Needed: 24 covers a year for the inner side of a track's hydraulic motor, to keep stones and mud off it.

Datum: the motor's axis, with x rearward and z up.
- A guard wall, 5 mm thick, stands above, below and behind the motor. It is a half circle of 106 mm outside radius at the rear, with straight sides running forward to x = -125, and its front is open. The cover closes its inner face.
- Four posts with M6 threads end level with the wall's edge, at (35, 84), (35, -84), (-111, 84) and (-111, -84).
- A valve block, from x = -112 to -36 and 92 mm high about the axis, sticks out through the cover. Its hoses leave forward, just outside the cover. The fittings of the two travel hoses are 19 mm across flats, with their centres 10 mm beyond the wall's edge, at z = 20 and -20.
- The cover must come off for service.

The wall and the posts end in one plane, so the cover can be flat. I cut it by laser from 3 mm S235; the outline and the window then cost no extra operation.

The outline follows the guard at 103 mm radius. That puts its edge on the 5 mm wall: it laps the wall by 2 mm and stays 3 mm inside the outer face, where passing stones cannot lift it. The front corners are rounded to 8 mm.

The valve block passes through a window 96 mm high, 2 mm clear above, below and behind. The window runs out through the front edge at its full height. A closed window would leave an 11 mm strip in front of the block, and this strip would be in the way. The hose fittings' centres lie 7 mm outside the cover's outer face, and the fittings reach 9.5 mm back from there, so they would foul the strip by 2.5 mm. Nor could the strip pass the hoses when the cover comes off. Without it, the cover comes off with the hoses connected. The 13 mm in front of the block stay uncovered, next to the guard's own open front. Four 6.6 mm holes match the posts.

The part in build123d (millimetres):

```python
"""Motor cover."""

import math
from build123d import *

SPROCKET_X = 550
FRAME_T = 5
GUARD_R = 106
GUARD_X = 425
COVER_T = 3
POST_D = 14
BRAKE_VALVE_X = (-112, -36)
BRAKE_VALVE_H = 92
CLEAR = {3: 3.4, 4: 4.5, 5: 5.5, 6: 6.6, 8: 9, 10: 11, 12: 13.5, 16: 17.5, 20: 22}
WAYS = {"x": Vector(1, 0, 0), "y": Vector(0, 1, 0), "z": Vector(0, 0, 1)}


def across(axis, at):
    return {"x": Plane.YZ.offset(at), "y": Plane.XZ.offset(-at), "z": Plane.XY.offset(at)}[axis]


def polar(radius, angle, centre=(0, 0)):
    return centre[0] + radius * math.cos(math.radians(angle)), centre[1] + radius * math.sin(math.radians(angle))


def outline(*corners):
    """A polygon; a corner (u, v, radius) is rounded."""
    ends = []
    for before, corner, after in zip(corners[-1:] + corners, corners, corners[1:] + corners[:1]):
        here = Vector(corner[:2])
        if len(corner) == 2:
            ends.append((here, None, here))
            continue
        a, b = (Vector(before[:2]) - here).normalized(), (Vector(after[:2]) - here).normalized()
        half, radius = math.radians(a.get_angle(b)) / 2, corner[2]
        ends.append((here + a * (radius / math.tan(half)), here + (a + b).normalized() * (radius / math.sin(half) - radius), here + b * (radius / math.tan(half))))
    with BuildSketch() as sketch:
        with BuildLine():
            for (start, middle, end), following in zip(ends, ends[1:] + ends[:1]):
                if middle is not None:
                    ThreePointArc(start, middle, end)
                if (following[0] - end).length > 1e-5:
                    Line(end, following[0])
        make_face()
    return sketch.sketch


def arc(centre, radius, start, end):
    """Two corners that take an outline along an arc, from one angle to the other."""
    quarter = (end - start) / 4
    return [(*polar(radius / math.cos(math.radians(quarter)), start + k * quarter, centre), radius) for k in (1, 3)]


def oblong(u, v, radius=0):
    corners = [(u[0], v[0]), (u[1], v[0]), (u[1], v[1]), (u[0], v[1])]
    return outline(*[(*c, radius) if radius else c for c in corners])


def span(size, middle=0):
    return middle - size / 2, middle + size / 2


def discs(centres, diameter):
    with BuildSketch() as sketch:
        with Locations(*centres):
            Circle(diameter / 2)
    return sketch.sketch


def pad(axis, reach, sketch, mode=Mode.ADD):
    """Extrudes a sketch along an axis, from one coordinate to another."""
    extrude(across(axis, min(reach)) * sketch, amount=abs(reach[1] - reach[0]), dir=WAYS[axis], mode=mode)


def cut(axis, reach, sketch):
    pad(axis, reach, sketch, Mode.SUBTRACT)


def drill(axis, reach, centres, diameter):
    cut(axis, reach, discs(centres, diameter))


COVER_POSTS = [polar(GUARD_R - FRAME_T - POST_D / 2 - 3, angle) for angle in (-67.5, 67.5)] + [(GUARD_X - SPROCKET_X + 14, z) for z in (-84, 84)]

front, radius = GUARD_X - SPROCKET_X, GUARD_R - 3
with BuildPart() as cover:
    pad("y", span(COVER_T), outline((front, -radius, 8), *arc((0, 0), radius, -90, 90), (front, radius, 8)))
    cut("y", span(COVER_T), oblong((front - 10, BRAKE_VALVE_X[1] + 2), span(BRAKE_VALVE_H + 4), 4))  # open at the front, for the valve's hoses
    drill("y", span(COVER_T), COVER_POSTS, CLEAR[6])

result = cover.part
```
